Rain must not run along the cable into a site plug. This piece seals between the cable and the plug's neck; another part holds the pull.

Heights are from the seat in the neck:
- The seat is a groove 29 mm across outside. On its inner side stands a rim 21 to 23 mm across and 1.5 mm high.
- A clamp ring, 26.2 mm inside and 30 mm outside, comes to rest 2.4 mm above the seat. It can settle between 2.2 and 2.5 mm.
- The ring's bore stays clear to 23.4 mm.
- Round rubber cable of 8 to 17 mm is pushed through from the clamp side. One piece must suit them all, uncut.
- Service is outdoors, −25 to +40 °C.
- 100,000 a year.

The cable varies by 9 mm, so I let a thin lip stretch and keep the clamped rim separate from it. Chloroprene of 50 Shore A is soft enough and stands weather.

The rim is 3 mm thick. At the ring's nominal height it is squeezed by 0.6 mm, or 20 %, and by 17 to 27 % over the ring's range.

A funnel leads the cable from a 21 mm opening to a 7 mm hole. Its lip is about 1 mm thick and stretches 14 % on an 8 mm sheath and 143 % on a 17 mm one. The funnel hangs from a 1.4 mm wall, 26 mm across, which fits inside the clamp ring. The whole seal is 8 mm high.

Compression moulding puts the flash on the rim's outer edge, away from the clamped faces, and at the lip's tip. On a thin cable the tip itself seals, with the 1.2 mm high face of the hole. The mould must therefore part at the lower edge of that face, not across it, and the flash there must be trimmed off.

The part in CadQuery (millimetres):

```python
"""Cable seal. A grommet of 50 Shore A: the clamp ring squeezes its rim, and the cable stretches the lip of its funnel."""

import cadquery as cq

SHOULDER_R = 10.5
SPIGOT_R = 11.5
SEAL_R = 14.5
SEAL_T = 3
SEAL_WALL = 1.4
SEAL_L = 8
SEAL_HOLE_R, SEAL_LIP_Z = 3.5, 2

inner = SPIGOT_R + 0.1
outer = inner + SEAL_WALL
fold, brim = (inner - 0.5, SEAL_L - SEAL_WALL), (outer - 0.6, SEAL_L)

profile = (
    cq.Sketch()
    .polygon([
        (inner, 0), (SEAL_R, 0), (SEAL_R, SEAL_T), (outer, SEAL_T), brim, (SHOULDER_R, SEAL_L),
        (SEAL_HOLE_R, SEAL_LIP_Z + 1.2), (SEAL_HOLE_R, SEAL_LIP_Z), fold, (inner, SEAL_T), (inner, 0),
    ])
    .vertices(cq.selectors.NearestToPointSelector((*fold, 0)) + cq.selectors.NearestToPointSelector((*brim, 0)))
    .fillet(0.6)
    .reset()
)
body = cq.Workplane("XZ").placeSketch(profile).revolve(360, (0, 0, 0), (0, 1, 0))

result = body
```
